82 N m at peak, in both directions: that is what this hub passes from a strain wave gear's flexspline to a robot's turret, at the shoulder joint.

Measure z from the turret's mounting face, positive toward the gear. The turret offers a 23 mm bore, 6.5 mm deep, and eight M5 clearance holes on a 32 mm circle. A crossed roller bearing, 40 x 65 x 10, sits around the hub from z = 0 to 10; its inner ring must turn with the hub. The flexspline's floor stands at z = 12.2. It has a 32 mm boss, 4.3 thick, with a 16 mm bore and eight M5 clearance holes on a 24 mm circle. A 4 mm clamping ring lies on that boss.

The gear's input shaft ends in a 5 x 13 x 4 ball bearing at z = 16.5 to 20.5. Its outer ring needs a sliding seat, with room to move 0.3 mm endways. Everything runs in grease. 600 a year.

Two rings of M5 screws must carry the torque by friction within 12 mm of length, so the threads need steel. I turn the hub from C45: journal and spigot first, then the gear side in soft jaws bored to the journal, so that both ends run true.

The 40 mm journal has a light press in the bearing, and a 48 mm collar holds the inner ring. A 16 mm pilot centres flexspline and clamping ring, and a 23 mm spigot centres the turret.

At about 9 kN a screw and a friction of 0.15, the inner circle holds 8 × 9 × 0.15 × 12 = 130 N m and the outer one 173. The two sets of blind holes overlap in depth. In line, their centres would be 4 mm apart and they would cut into each other. Turned by 22.5°, they are 6.7 mm apart, with 1.7 mm of steel between.

The pilot is bored for the 13 mm bearing, with a floor 0.3 mm behind it.

CAD program (FreeCAD, mm):

```python
"""Output hub. The turret's mounting face lies at z = -41 here, and +z points toward the gear."""

import math
import FreeCAD as App
import Part
from FreeCAD import Vector

TIGHT = 0.01
BALL_695 = (5, 13, 4)
CROSSED_ROLLER = (40, 65, 10)
GEAR_17 = dict(seat=20.5)
OUT_SPIGOT = (23, 5)
CUP_20 = dict(depth=28.8, boss=32, boss_h=4.3, bore=16, boss_pcd=24)  # the strain wave gear's component set, 40 N m, peak 82
END_FLOAT = 0.3
PITCHES = {2.5: 0.45, 3: 0.5, 4: 0.7, 5: 0.8, 8: 1.25, 10: 1.5}
SHOULDER_MOUNT = dict(length=41, out=48, out_pcd=32, out_screw=5, out_n=8)


def polar(r, angle):
    return r * math.cos(math.radians(angle)), r * math.sin(math.radians(angle))


def ring(pcd, n, start=0):
    return [polar(pcd / 2, start + k * 360 / n) for k in range(n)]


def broken(profile):
    """A turned profile of (diameter, z); a third number chamfers that corner. Gives (radius, z)."""
    points, out = [Vector(p[0] / 2, p[1], 0) for p in profile], []
    for k, p in enumerate(profile):
        if len(p) > 2:
            for q in (points[k - 1], points[(k + 1) % len(points)]):
                corner = points[k] + (q - points[k]).normalize() * p[2]
                out.append((corner.x, corner.y))
        else:
            out.append((p[0] / 2, p[1]))
    return out


def turned(points):
    """Revolves a profile of (radius, z) about z."""
    points = [Vector(r, 0, z) for r, z in points]
    face = Part.Face(Part.makePolygon(points + points[:1]))
    return face.revolve(Vector(0, 0, 0), Vector(0, 0, 1), 360)


def on_top(z, points):
    return [App.Placement(Vector(x, y, z), App.Rotation()) for x, y in points]


def on_bottom(z, points):
    return [App.Placement(Vector(x, y, z), App.Rotation(Vector(1, 0, 0), 180)) for x, y in points]


def tapped(places, m, tap_depth, depth):
    """Cutters for blind tapped holes: thread at its major diameter, bore and drill point."""
    d = round(m - PITCHES[m], 2)
    steps = [(0, 0), (m / 2, 0), (m / 2, tap_depth), (d / 2, tap_depth), (d / 2, depth), (0, depth + 0.3 * d)]
    cutter = turned([(r, -z) for r, z in steps])
    return [cutter.transformed(place.toMatrix()) for place in places]


OUTPUT_Z = -SHOULDER_MOUNT["length"]
ROLLER_TOP = OUTPUT_Z + CROSSED_ROLLER[2]
CLAMP_RING_H = 4
BOSS_TOP = CUP_20["boss_h"] - CUP_20["depth"]
BOSS_SCREWS = ring(CUP_20["boss_pcd"], SHOULDER_MOUNT["out_n"], 180 / SHOULDER_MOUNT["out_n"])
INNER_BEARING_Z = -GEAR_17["seat"] - BALL_695[2]
HUB_SEAT_Z, HUB_TOP = INNER_BEARING_Z - END_FLOAT, BOSS_TOP + CLAMP_RING_H - 0.2
OUTPUT_HUB = [
    (0, OUTPUT_Z - OUT_SPIGOT[1]),
    (OUT_SPIGOT[0] - 0.02, OUTPUT_Z - OUT_SPIGOT[1], 0.5),
    (OUT_SPIGOT[0] - 0.02, OUTPUT_Z),
    (CROSSED_ROLLER[0] + TIGHT, OUTPUT_Z, 0.4),
    (CROSSED_ROLLER[0] + TIGHT, ROLLER_TOP),
    (SHOULDER_MOUNT["out"], ROLLER_TOP),
    (SHOULDER_MOUNT["out"], ROLLER_TOP + 1.5, 0.3),
    (CUP_20["boss"], ROLLER_TOP + 1.5),
    (CUP_20["boss"], -CUP_20["depth"]),
    (CUP_20["bore"] - 0.02, -CUP_20["depth"]),
    (CUP_20["bore"] - 0.02, HUB_TOP, 0.3),
    (BALL_695[1] + TIGHT, HUB_TOP, 0.3),
    (BALL_695[1] + TIGHT, HUB_SEAT_Z),
    (11, HUB_SEAT_Z),
    (11, HUB_SEAT_Z - 0.5),
    (0, HUB_SEAT_Z - 0.5),
]
HUB_HOLES = {
    "flexspline": tapped(on_top(-CUP_20["depth"], BOSS_SCREWS), 5, 9, 10.2),
    "shoulder": tapped(on_bottom(OUTPUT_Z, ring(SHOULDER_MOUNT["out_pcd"], SHOULDER_MOUNT["out_n"])),
                       SHOULDER_MOUNT["out_screw"], 7.8, 9.2),
}

hub = turned(broken(OUTPUT_HUB))
for holes in HUB_HOLES.values():
    hub = hub.cut(holes)

result = hub
Part.show(result)
```
